Two of these ribs form the nose of a small robot's cockpit and carry the hatch's hinge. Datum: the hip axis; y rearward, z up, in mm.

- Deck: top face at z 46, 2 thick, with a slot for a 2 mm tab from y −52 to −44.
- Dash plate, 2 thick, underside at z 59: its tab enters the rib from y −41 to −31.
- Bulkhead, y −24 to −22, from z 57 to 71.5 where the rib crosses it. It is slotted from above down to z 64.5.
- Wall behind the bulkhead, y −22 to −20: it passes under the rib, with its top at z 57.
- Rail on the deck: it passes under the rib's front, ahead of about y −58, with its top at z 49.97 at most.
- Hatch hinge at (−7.5, 67.5): a brass spigot of 2.96 mm, cemented in.

Deck, dash and bulkhead are cemented to the rib. A hand may press on the open hatch's tip with 4 N. The hatch then levers on the bulkhead and pulls each rib's hinge up with 14 N. The robot is used indoors. 400 a year, with no tooling money.

The hinge hangs 14.5 mm behind the bulkhead, so the rib is a beam from the deck, through the bulkhead, to the hinge. It is laser-cut from 2 mm acrylic: the deck's slot fixes the thickness, and the joints are cemented.

Rib and bulkhead cross in a half lap. The rib's slot comes from below and ends at z 64.5, which leaves about 7.3 mm of rib above it. With 14 N at the hinge, that section sees 14 × 16.6 / (2 × 7.3² / 6) = 13 MPa. Acrylic bears that in a plain bar, but the slot's two end corners lie on the pulled side. Left square, they would raise it about fourfold, to some 52 MPa, too near the 70 MPa or so at which acrylic breaks. So each corner has a round relief of 0.8 mm radius, let into the slot's side and no higher than z 64.5. The peak is then about twice the 13 MPa, 26 MPa, which acrylic bears.

The rib stands on the deck only from y −57.5 to −41. Behind that its lower edge climbs to z 57.3, so it meets the bulkhead just above where that plate begins. Ahead of the deck's seat the lower edge runs at z 50.3. This leaves 0.33 mm above the rail's highest point there, and as much above the wall behind the bulkhead. With the edge at z 50 and 57, the gaps would be only 0.03 and 0.07 mm. Laser-cut plates vary by more than that, and a rib that lands on the rail or the wall doesn't seat on the deck.

The hinge hole is 3.1 mm, to leave room for cement. The dash slot is closed all round, so the ribs are pushed onto the dash from each side before the nose goes down. One 1.5 mm slit marks the front.

CAD program (build123d, mm):

```python
"""Nose rib, drawn flat: x here is the brief's y, y is its z, and the thickness runs along z."""

from math import atan2, degrees, hypot
from build123d import *

SHEET = 2
PLAY = 0.2  # of a tab in its slot; the laser's kerf offset sets it
LEAD_IN = 0.4  # chamfers at a tab's end
CORNER = 0.6  # outer corners of all plates
SLIT = 1.5  # width of the slit that marks the front
PIVOT_HOLE = 3
BUSH_SEAT = PIVOT_HOLE + PLAY / 2  # the spigot is cemented in it
LOWER_Z, MAIN_Z, PILLAR_L = 22, 44, 35  # undersides of the decks
LOWER_TOP, MAIN_TOP = LOWER_Z + SHEET, MAIN_Z + SHEET
UPPER_Z = LOWER_TOP + PILLAR_L
NOSE_RIB = [(-66, 54), (-64.5, 50.3), (-57, 50.3), (-57.5, MAIN_TOP), (-41, MAIN_TOP), (-41, 51), (-24, 57.3), (-9, 57.5), (3.5, 59.5), (7, 67), (2, 74.5), (-31, 71)]
NOSE_TAB, NOSE_SLIT = (-52, -44), ((-62, 52.5), (-58, 54.5))
BULKHEAD_Y = -22
BULKHEAD_LAP = 64.5
LAP_RELIEF_R = 0.8  # rounds the end corners of the bulkhead's slot, which are on the pulled side
DASH_TAB = (-41, -31)
HATCH_PIVOT = (-7.5, 67.5)


def contour(points, sharp=(), radius=CORNER):
    """A plate's contour, its outer corners eased."""
    ring = list(zip([points[-1], *points], points, [*points[1:], points[0]]))
    sense = sum(b[0] * c[1] - c[0] * b[1] for _, b, c in ring)
    outer = [b for a, b, c in ring if sense * ((b[0] - a[0]) * (c[1] - b[1]) - (b[1] - a[1]) * (c[0] - b[0])) > 0 and b not in sharp]
    with BuildSketch() as sketch:
        Polygon(*points, align=None)
        fillet([v for v in sketch.vertices() if any(hypot(v.X - x, v.Y - y) < 1e-3 for x, y in outer)], radius)
    return sketch.sketch


def tab(xs, ys, *ends):
    """A tab with a lead-in at each of the named ends: left, right, low or high."""
    (x0, x1), (y0, y1), c = sorted(xs), sorted(ys), LEAD_IN
    corners = [({"left", "low"}, (x0, y0), [(x0, y0 + c), (x0 + c, y0)]), ({"right", "low"}, (x1, y0), [(x1 - c, y0), (x1, y0 + c)]),
               ({"right", "high"}, (x1, y1), [(x1, y1 - c), (x1 - c, y1)]), ({"left", "high"}, (x0, y1), [(x0 + c, y1), (x0, y1 - c)])]
    Polygon(*(point for sides, sharp, eased in corners for point in (eased if sides & set(ends) else [sharp])), align=None)


def slot(xs, ys):
    """The opening for a tab of these sizes."""
    with Locations((sum(xs) / 2, sum(ys) / 2)):
        Rectangle(abs(xs[1] - xs[0]) + PLAY, abs(ys[1] - ys[0]) + PLAY, mode=Mode.SUBTRACT)


def holes(d, *places):
    with Locations(*places):
        Circle(d / 2, mode=Mode.SUBTRACT)


def slits(*paths):
    for path in paths:
        for (x0, y0), (x1, y1) in zip(path, path[1:]):
            with Locations(((x0 + x1) / 2, (y0 + y1) / 2)):
                SlotCenterToCenter(hypot(x1 - x0, y1 - y0), SLIT, rotation=degrees(atan2(y1 - y0, x1 - x0)), mode=Mode.SUBTRACT)


def layer(start):
    """The span that a plate's thickness takes."""
    return start, start + SHEET


with BuildPart() as rib:
    with BuildSketch():
        add(contour(NOSE_RIB))
        tab(NOSE_TAB, layer(MAIN_Z), "low")
        slot(DASH_TAB, layer(UPPER_Z))
        slot(layer(BULKHEAD_Y - SHEET), (MAIN_TOP, BULKHEAD_LAP - PLAY / 2))
        holes(2 * LAP_RELIEF_R, *((BULKHEAD_Y - SHEET / 2 + s * (SHEET + PLAY) / 2, BULKHEAD_LAP - LAP_RELIEF_R) for s in (1, -1)))
        holes(BUSH_SEAT, HATCH_PIVOT)
        slits(NOSE_SLIT)
    extrude(amount=SHEET)

result = rib.part
```
